Rear end of a servo motor, between winding and encoder. z runs forward from its back face; x is sideways, y up from the shaft axis.

- Housing: 111 mm bore, 125 mm octagon, face at z 43, sealed.
- Four M5 bolts from behind, 122 mm circle, 22.5° off horizontal; heads 8.5 × 5, seats at z 9.
- Bearing 20 × 47 × 14, z 8 to 22, slides 0.2 mm on a 3 mm high spring; 120 N radial, 120 N axial. A 16 mm shaft passes through.
- Power receptacle: seat at y 80, centre z 22; 38.1 mm flange, 28.6 mm barrel, four M3 on a 29.4 mm square.
- Cover: its opening is a 98 mm octagon and, under the pad on top, a channel 37 mm wide up to y 53.5; 2 mm O-ring; M4 at (±57.5, 0), (±29, 52.5), (±31, −50.5).
- Encoder: M2.5 at (±10.5, −28.1), four M3 on a 71 mm circle.
- Inside: coil heads to z 31, power leads behind them, M4 earth screw, 8 mm hole for sensor leads.
- 112 °C, water jets. 2,500 a year.

One casting has to hold a bearing, a connector tower and an encoder base. I use A356 in a gravity die. The die parts 12.5 mm from the back face, and 2° of draft runs both ways from there.

The bearing hub is 64 mm in diameter and ends at z 23. The ring-shaped room between it and the outer wall takes the leads. The bearing's seat runs down to z 5, which leaves 3 mm for the spring and a 5 mm floor under it. The web round the hub is 7 mm thick and takes the encoder's four M3 threads.

The tower is bored 29.5 mm, down into the lead room. The bolt heads sink 9 mm, below the cover's seat and outside its seal. The cover's groove is 1.55 mm deep, which squeezes the 2 mm cord by 22%. A foot 80 mm wide lies underneath.

Spigot, bearing seat, back face and tower top are machined.

The model, in CadQuery:

```python
"""Rear bell."""

from math import cos, radians, sin, tan
import cadquery as cq

DRAFT = 2
CAST_FILLET = 3
LEAD_IN = 0.5
M5_CLEAR = 5.5
PITCH = {2.5: 0.45, 3: 0.5, 4: 0.7, 5: 0.8, 6: 1}
DRILL_POINT = 140
FLANGE = 127
POCKET_D = 104  # room for the coil heads
REAR_OD = 47  # 6204
BODY = 125
BODY_R = 1.5
REAR_SEAT_D = 111
SPIGOT_L = 6  # the spigots end 2 short of the stack, which is built to its length within one sheet
SPIGOT_PLAY = 0.01  # as turned; the stator's shrink fit opens both registers by about 0.07 more
GROOVE_AT = 1.5
GROOVE_W = 2
GROOVE_DEPTH = 1.15
TIE_CIRCLE = 122
TIE_SINK_D = 9
TIE_SINK = 9
CORNER = 22.5
TIE_ANGLES = (CORNER, 180 - CORNER, 180 + CORNER, -CORNER)
REAR_L, REAR_PARTING = 43, 12.5
REAR_WEB, REAR_HUB_D, REAR_HUB_H, REAR_FLOOR, REAR_HOLE = 7, 64, 23, 5, 18
FOOT_W, FOOT_L, FOOT_DROP, FOOT_BLEND = 80, 15.5, 63, 2.5
FETTLED, FETTLED_SIDES = 0.2, (0, 45, 135, 180)  # between tower and feet the parting line is linished to a flat band
TOWER_AT, TOWER_L, TOWER_W, TOWER_TOP, TOWER_R = 22, 38, 40, 80, 2.5
TOWER_PORT_L = 32
GROMMET_AT = (42.5, 180 + CORNER)
GROMMET_HOLE = 8
EARTH_AT = (42, 300)
COVER_THREAD, SOCKET_THREAD, READER_THREAD = 9, 7.5, 7
RIM_GROOVE_W = 2.5
RIM_GROOVE_DEPTH = 1.55
RIM_GROOVE_R = 12
RIM_GROOVE_SIDES = (50.5, 52, 55.5, 52, 50.5, 50.5, 50.5, 50.5)  # from the axis; it rises round the cover's pad
COVER_SCREWS = [(57.5, 0), (29, 52.5), (-29, 52.5), (-57.5, 0), (-31, -50.5), (31, -50.5)]  # the lower pair stands wider: the cover fits one way
SOCKET_HOLES = 29.4
SOCKET_PORT = 29.5
READER_SCREWS = [(-10.5, -28.1), (10.5, -28.1)]
STANDOFF_CIRCLE = 71


def polar(radius, angle):
    return radius * cos(radians(angle)), radius * sin(radians(angle))


def bolt_circle(diameter, angles=(45, 135, 225, 315)):
    return [polar(diameter / 2, a) for a in angles]


TIE_BOLTS = bolt_circle(TIE_CIRCLE, TIE_ANGLES)
STANDOFFS = bolt_circle(STANDOFF_CIRCLE)
SOCKET_SCREWS = [(u * SOCKET_HOLES / 2, v * SOCKET_HOLES / 2) for u, v in ((1, 1), (-1, 1), (-1, -1), (1, -1))]
FLOATING_SEAT = [(REAR_OD / 2 + LEAD_IN, REAR_HUB_H), (REAR_OD / 2, REAR_HUB_H - LEAD_IN), (REAR_OD / 2, REAR_FLOOR), (REAR_HOLE / 2, REAR_FLOOR)]


def half_section(points):
    """Sketch to revolve about z, from (radius, z) or (radius, z, fillet) corners."""
    return cq.Workplane("XZ").placeSketch(outline(points))


def outline(points):
    """Sketch from (x, y) or (x, y, fillet) corners."""
    corners = [p[:2] for p in points]
    sketch = cq.Sketch().polygon(corners + corners[:1])
    for x, y, radius in (p for p in points if len(p) == 3):
        sketch = sketch.vertices(cq.selectors.NearestToPointSelector((x, y, 0))).fillet(radius).reset()
    return sketch


def octagon(across, corner):
    radius = across / 2 / cos(radians(CORNER))
    return outline([(*polar(radius, CORNER + 45 * k), corner) for k in range(8)])


def lean(length, angle=DRAFT):
    return abs(length) * tan(radians(angle))


def spigot(seat, face):
    """Section of a bell's spigot with its O-ring groove."""
    r, root = (seat - SPIGOT_PLAY) / 2, seat / 2 - GROOVE_DEPTH
    corners = [(0, 0), (r, 0), (r, GROOVE_AT), (root, GROOVE_AT), (root, GROOVE_AT + GROOVE_W), (r, GROOVE_AT + GROOVE_W),
               (r, SPIGOT_L - LEAD_IN), (r - LEAD_IN, SPIGOT_L), (0, SPIGOT_L)]
    return half_section([(x, face + z) for x, z in corners])


def pocket(mouth, floor, hub_d, hub_top):
    """Section of the cast room round a bell's bearing hub."""
    return half_section([(0, mouth), (POCKET_D / 2, mouth), (POCKET_D / 2 - lean(mouth - floor), floor, CAST_FILLET),
                         (hub_d / 2 + lean(hub_top - floor), floor, CAST_FILLET), (hub_d / 2, hub_top), (0, hub_top)])


def rim_corners(grow=0):
    """Corners of the middle line of the cover's O-ring groove, grown outward."""
    sides = [side + grow for side in RIM_GROOVE_SIDES]
    corners = []
    for k, (a, b) in enumerate(zip(sides, sides[1:] + sides[:1])):
        along, turn = b * 2 ** 0.5 - a, radians(45 * k)
        corners.append((a * cos(turn) - along * sin(turn), a * sin(turn) + along * cos(turn), RIM_GROOVE_R + grow))
    return corners


def tapped_hole(d, depth):
    """A blind thread along -z; the core hole is three pitches deeper."""
    core, end = (d - PITCH[d]) / 2, -(depth + 3 * PITCH[d])
    return half_section([(0, 0), (d / 2, 0), (d / 2, -depth), (core, -depth), (core, end), (0, end - lean(core, 90 - DRILL_POINT / 2))]).revolve()


def placed(tool, points, plane="XY"):
    """Copies of a tool at points of a plane."""
    return cq.Workplane(plane).pushPoints(points).eachpoint(lambda loc: tool.val().moved(loc), True)


def top_face(height, at):
    """Plane on which a receptacle sits."""
    return cq.Plane(origin=(0, height, at), xDir=(1, 0, 0), normal=(0, 1, 0))


def at_foot_blend(edge):
    """Whether an edge lies where a foot runs into the octagon's slanting side."""
    c = edge.Center()
    return (c.z > REAR_PARTING + 1 and 2 * FOOT_BLEND - FLANGE / 2 < c.y < 0
            and abs(c.x) < FOOT_W / 2 and abs(c.x) - c.y < FLANGE / 2 ** 0.5)


def rear_bell_skin():
    """The outside as cast."""
    back, front = TOWER_AT - TOWER_L / 2, TOWER_AT + TOWER_L / 2
    flank = [(TOWER_W / 2 - lean(back - REAR_PARTING), back, TOWER_R), (TOWER_W / 2, REAR_PARTING), (TOWER_W / 2 - lean(front - REAR_PARTING), front, TOWER_R)]
    feet = (
        cq.Workplane("XY", origin=(0, -FOOT_DROP / 2, REAR_PARTING))
        .placeSketch(cq.Sketch().rect(FOOT_W, FOOT_DROP).vertices().fillet(TOWER_R).reset())
        .extrude(FOOT_L, taper=DRAFT)
        .faces(">Z").edges().fillet(BODY_R)
    )
    forward = cq.Workplane("XY", origin=(0, 0, REAR_PARTING)).placeSketch(octagon(FLANGE, TOWER_R)).extrude(REAR_L - REAR_PARTING, taper=DRAFT)
    rearward = (
        cq.Workplane(cq.Plane(origin=(0, 0, REAR_PARTING), xDir=(-1, 0, 0), normal=(0, 0, -1)))
        .placeSketch(octagon(FLANGE, TOWER_R))
        .extrude(REAR_PARTING, taper=DRAFT)
    )
    tower = half_section(flank + [(-x, *rest) for x, *rest in reversed(flank)]).extrude(-TOWER_TOP)
    root = cq.selectors.BoxSelector((-TOWER_W / 2, BODY / 2 - 1, back - 1), (TOWER_W / 2, FLANGE / 2 + 1, front + 1))
    return (
        feet.union(forward)
        .edges().filter(at_foot_blend).fillet(FOOT_BLEND)
        .union(rearward)
        .union(tower)
        .edges(root).fillet(BODY_R)
    )


bell = rear_bell_skin()
for angle in FETTLED_SIDES:
    band = cq.Workplane("XY").box(2 * FETTLED, FLANGE / 2, 2 * REAR_PARTING).translate((FLANGE / 2, 0, REAR_PARTING))
    bell = bell.cut(band.rotate((0, 0, 0), (0, 0, 1), angle))

bell = (
    bell.union(spigot(REAR_SEAT_D, REAR_L).revolve())
    .cut(pocket(REAR_L + SPIGOT_L, REAR_WEB, REAR_HUB_D, REAR_HUB_H).revolve())
    .cut(half_section([(0, REAR_HUB_H), *FLOATING_SEAT, (REAR_HOLE / 2, 0), (0, 0)]).revolve())
)

socket_face = top_face(TOWER_TOP, TOWER_AT)
bell = (
    bell.cut(cq.Workplane(socket_face).circle(SOCKET_PORT / 2).extrude(-TOWER_PORT_L))
    .cut(placed(tapped_hole(3, SOCKET_THREAD), SOCKET_SCREWS, socket_face))
)

bell = (
    bell.cut(cq.Workplane("XY").pushPoints(TIE_BOLTS).circle(M5_CLEAR / 2).extrude(REAR_L + SPIGOT_L))
    .cut(cq.Workplane("XY").pushPoints(TIE_BOLTS).circle(TIE_SINK_D / 2).extrude(TIE_SINK))
)

rim_island = cq.Workplane("XY").placeSketch(outline(rim_corners(-RIM_GROOVE_W / 2))).extrude(RIM_GROOVE_DEPTH)
rim_groove = cq.Workplane("XY").placeSketch(outline(rim_corners(RIM_GROOVE_W / 2))).extrude(RIM_GROOVE_DEPTH).cut(rim_island)
bell = bell.cut(rim_groove)

for d, depth, places in ((4, COVER_THREAD, COVER_SCREWS), (2.5, READER_THREAD, READER_SCREWS)):
    bell = bell.cut(placed(tapped_hole(d, depth).rotate((0, 0, 0), (0, 1, 0), 180), places))

for d, places in ((3, STANDOFFS), (4, [polar(*EARTH_AT)]), (GROMMET_HOLE, [polar(*GROMMET_AT)])):
    bell = bell.cut(cq.Workplane("XY").pushPoints(places).circle(d / 2).extrude(REAR_WEB + 1))

result = bell
```
